A triac that switches 8.7 A loses about 10 W, and this part must carry that heat into the jet of a 60 mm fan. It stands on two spacers, 6 mm in diameter, on a circuit board, their M3 screws 26 mm apart and 3.5 mm in from the triac's face, and the insulated triac is held by an M3 screw midway between them, 11 mm above the spacers. The jet blows upward along the screws' direction, centred 39.5 mm from the triac's face with a 57 mm bore; a motor housing begins 40 mm above the spacers and a limiter 33 mm to one side of the centre line, and each of the 2,000 products a year has one.

Ten watts in a moving air stream calls for fins that lie along the jet. A 6063 aluminium profile gives them directly: it is sawn to 36 mm, which leaves 4 mm to the motor, then drilled and tapped.

The spine is 7 mm thick and 44 mm wide. That is enough for M3 threads in its end, 3.5 mm from the triac's face, and for a flat seat behind the triac. The triac's own hole comes out between two fins.

Eight fins, 2 mm thick with 4 mm gaps, stand 27 mm out from the spine into the jet. Their faces make 8 x 2 x 27 x 36 mm = 0.0156 m². At an assumed 30 W/m²K in the fan's air, 10 W warms them by about 21 K.

All three holes are drilled 2.5 mm and tapped M3 to 6 mm depth.

The model, in CadQuery:

```python
"""Heat sink. Its fins stand out beyond the board's edge, along the vent fan's jet."""

import cadquery as cq

SINK = (34, 44, 36)
SINK_SPINE = 7
SINK_FINS = 8
SINK_DRILLED = 8.5
SINK_TAPPED = 6
TRIAC_HOLE = 11
SINK_HOLES = [(SINK_SPINE / 2, s * 13) for s in (-1, 1)]

wide, high, long = SINK
fins = (
    cq.Workplane("XY", origin=(wide / 2, 0, 0))
    .rarray(1, (high - 2) / (SINK_FINS - 1), 1, SINK_FINS)
    .rect(wide, 2)
    .extrude(long)
)
sink = (
    cq.Workplane("XY")
    .box(SINK_SPINE, high, long, centered=(False, True, False))
    .union(fins)
)

sink = (
    sink.copyWorkplane(cq.Workplane("XY"))
    .pushPoints(SINK_HOLES)
    .circle(2.5 / 2)
    .cutBlind(SINK_DRILLED)
    .pushPoints(SINK_HOLES)
    .circle(3 / 2)
    .cutBlind(SINK_TAPPED)
)
sink = (
    sink.copyWorkplane(cq.Workplane("YZ", origin=(0, 0, TRIAC_HOLE)))
    .circle(2.5 / 2)
    .cutBlind(SINK_DRILLED)
    .copyWorkplane(cq.Workplane("YZ", origin=(0, 0, TRIAC_HOLE)))
    .circle(3 / 2)
    .cutBlind(SINK_TAPPED)
)

result = sink
```
